The enclosure of our workcell is framed in 30 mm T-slot profile with 8 mm slots. This is the rail along the top of its front.

Measured from the enclosure's left side, two upright posts of the same profile stand under it, with their middles at 15 and 175. Each has an M8 thread in its end, 18 deep. There is no other post: the operator's opening begins there, and the corner beyond is cut off at an angle. The nearest corner of the next rail lies at 770.

Along its length the rail takes a sheet hood in front, the roof sheet on top and a light-curtain bar underneath, all fixed with nuts that slide in the slots. Together they put about 50 N on the free part, evenly spread. The roof must lie flat on it. One per cell, four cells a year.

Three neighbours want slots on three sides, so the rail is the same 30 mm profile in 6063-T6, bought anodised and sawn to 765. That leaves 5 mm before the next rail's corner.

It overhangs the second post by 575. With 50 N spread over that length, the moment is 14.4 N m. The profile's second moment is about 37,000 mm⁴, which gives 6 N/mm² and a sag of about 0.5 mm. The hood and roof sheets screwed to it stiffen it further.

Two holes at 15 and 175 take the M8 joint screws, straight down into the posts' ends. An M8 head is wider than the slot, so each hole is counterbored 14 wide and 9 deep, to the slot's floor. The head then lies below the top face and the roof sheet passes over it. A 35 mm screw reaches 14 into the post. No other machining is needed, as sliding nuts hold the rest.

The part in build123d (millimetres):

```python
"""Front top rail, drawn on end: Z runs along it from its left end, and the side toward BACK (+Y) is its top."""

from build123d import *

UP = (0, 0, 1)
FRONT = (0, -1, 0)
BACK = (0, 1, 0)
LEFT = (-1, 0, 0)
RIGHT = (1, 0, 0)
HIGH = (Align.CENTER, Align.CENTER, Align.MAX)
CLEAR = {2: 2.4, 3: 3.4, 4: 4.5, 5: 5.5, 6: 6.6, 8: 9, 10: 11, 12: 13.5}  # ISO 273 clearance holes
SINK = {2: 4.2, 3: 6.5, 4: 8, 5: 10, 6: 11, 8: 14}  # counterbores for socket heads
WIDTH = 1200
DEPTH = 1000
PROFILE, PROFILE_CORE, SLOT, SLOT_LIP, SLOT_ROOM, SLOT_DEEP = 30, 6.8, 8.2, 2.1, 16.5, 9  # 30 series, slot 8
EDGE = PROFILE / 2
POSTS = {  # where each stands, and the side of its foot bracket
    "front left": ((EDGE, EDGE), RIGHT), "front inner": ((175, EDGE), LEFT),
    "rear left": ((EDGE, DEPTH - EDGE), RIGHT), "rear inner": ((175, DEPTH - EDGE), LEFT),
    "rear middle": ((575, DEPTH - EDGE), RIGHT), "rear right": ((WIDTH - EDGE, DEPTH - EDGE), LEFT),
    "right rear": ((WIDTH - EDGE, 770), FRONT), "right front": ((WIDTH - EDGE, 305), BACK)}
INNER_X = POSTS["front inner"][0][0]
FRONT_RAIL_L = 765


def facing(way):
    return Location(Plane((0, 0, 0), z_dir=way))


def holes(points, d, depth, way=UP):
    """Round holes into a face that looks along way. A thread is drawn at its major diameter."""
    if points:
        with Locations(*[Pos(*p) * facing(way) for p in points]):
            Cylinder(d / 2, depth, align=HIGH, mode=Mode.SUBTRACT)


def counterbores(points, m, sink, depth, way=UP):
    holes(points, CLEAR[m], depth, way)
    holes(points, SINK[m], sink, way)


SLOT_HALF = [(SLOT / 2, EDGE), (SLOT / 2, EDGE - SLOT_LIP), (SLOT_ROOM / 2, EDGE - SLOT_LIP), (SLOT_ROOM / 2, 10), (4.25, EDGE - SLOT_DEEP)]
length = FRONT_RAIL_L
across = [(x, BACK) for x in (EDGE, INNER_X)]
tapped = ()

with BuildPart() as bar:
    with BuildSketch():
        RectangleRounded(PROFILE, PROFILE, 2)
        Circle(PROFILE_CORE / 2, mode=Mode.SUBTRACT)
        with PolarLocations(0, 4):
            Polygon(*SLOT_HALF, *[(-x, y) for x, y in SLOT_HALF[::-1]], align=None, mode=Mode.SUBTRACT)
    extrude(amount=length)
    for z, side in across:
        counterbores([(side[0] * EDGE, side[1] * EDGE, z)], 8, SLOT_DEEP, PROFILE, side)
    for end in tapped:
        holes([(0, 0, length if end == UP else 0)], 8, 18, end)

result = bar.part
```
